A pack of 335 fuel cells comes out up to 3.3 mm taller or shorter than planned, and this plate makes up the height between its upper end sheet and the current collector to within 0.3 mm. Measured from the stack's centre, the end sheet below is 0.91 mm thick and 140 x 372 mm, with an 18 mm wide tab at x -45 reaching y 193; the silver-plated collector above, 124 x 240 mm, lies flush in an insulator that covers the whole pack, the nominal gap is 3.04 mm, and 3 x 12 mm guide bars pass through at x ±69.5, y ±41 and ±123. The plate passes 440 A and up to 33.3 kN of clamp force at up to 90 °C, gas at 1.7 bar presses on the end sheet from below out to y 180, the whole stack may weigh 40 kg, and 500 stacks are built yearly.

The gap is known only after a trial pressing, so the plate is laser cut to one outline from sheet of graded thickness, up to 6.35 mm. The nominal grade is 3.04 mm. A pack 3.3 mm too tall gets no plate at all: 3.3 - 3.04 = 0.26 mm, still inside the 0.3 mm allowed.

It covers the end sheet's full 140 x 372 mm and not just the collector's area. Beyond the collector's end at y 120, the 0.91 mm sheet would otherwise have an open gap above it and 1.7 bar below.

At this size weight decides the metal. About 520 cm² x 0.304 cm = 158 cm³, which is 0.42 kg in aluminium and 1.4 kg in copper. Bare aluminium grows an insulating oxide, so the plate is nickel plated and then silver plated, like the collector face it meets.

The edge notches clear the guide bars by at least 0.25 mm, and the rear tab follows the end sheet's.

The part in build123d (millimetres):

```python
"""Shim plate. Lies between the upper end sheet and its collector, and takes up the scatter of the pack's height."""

import functools
from build123d import *

SIDES = (1, -1)
SHIM_T = 3.04
CUT_PLAY = 0.5
STRAPS = 4
STRAP_PITCH = 82
STRAP_YS = [(k - (STRAPS - 1) / 2) * STRAP_PITCH for k in range(STRAPS)]
CELL_W, CELL_L, CELL_CORNER = 140, 372, 3
FRAME_OVERHANG = 0.5
BAR_X = 68
BAR_W = 12
BAR_T = 3
BAR_PLAY = 0.2
BAR_FLOAT = 0.8
BARS = [(side * (BAR_X + BAR_T / 2), y) for side in SIDES for y in STRAP_YS]
SENSE_TAB_W, SENSE_TAB_L = 18, 7
SOCKET_XS = (-50, -45, -40)


@functools.cache
def cell_outline(overhang=0.0, play=BAR_PLAY + 2 * FRAME_OVERHANG):
    with BuildSketch(mode=Mode.PRIVATE) as outline:
        Rectangle(CELL_W + 2 * overhang, CELL_L + 2 * overhang)
        chamfer(outline.vertices(), CELL_CORNER)
        for x, y in BARS:
            with Locations((x, y)):
                Rectangle(BAR_T + play, BAR_W + play + (0 if y == STRAP_YS[-1] else BAR_FLOAT), mode=Mode.SUBTRACT)
        with Locations((SOCKET_XS[1], CELL_L / 2)):
            Rectangle(SENSE_TAB_W + 2 * overhang, 2 * SENSE_TAB_L + overhang)
    return outline.sketch


with BuildPart() as plate:
    extrude(cell_outline(play=CUT_PLAY), amount=SHIM_T)

result = plate.part
```
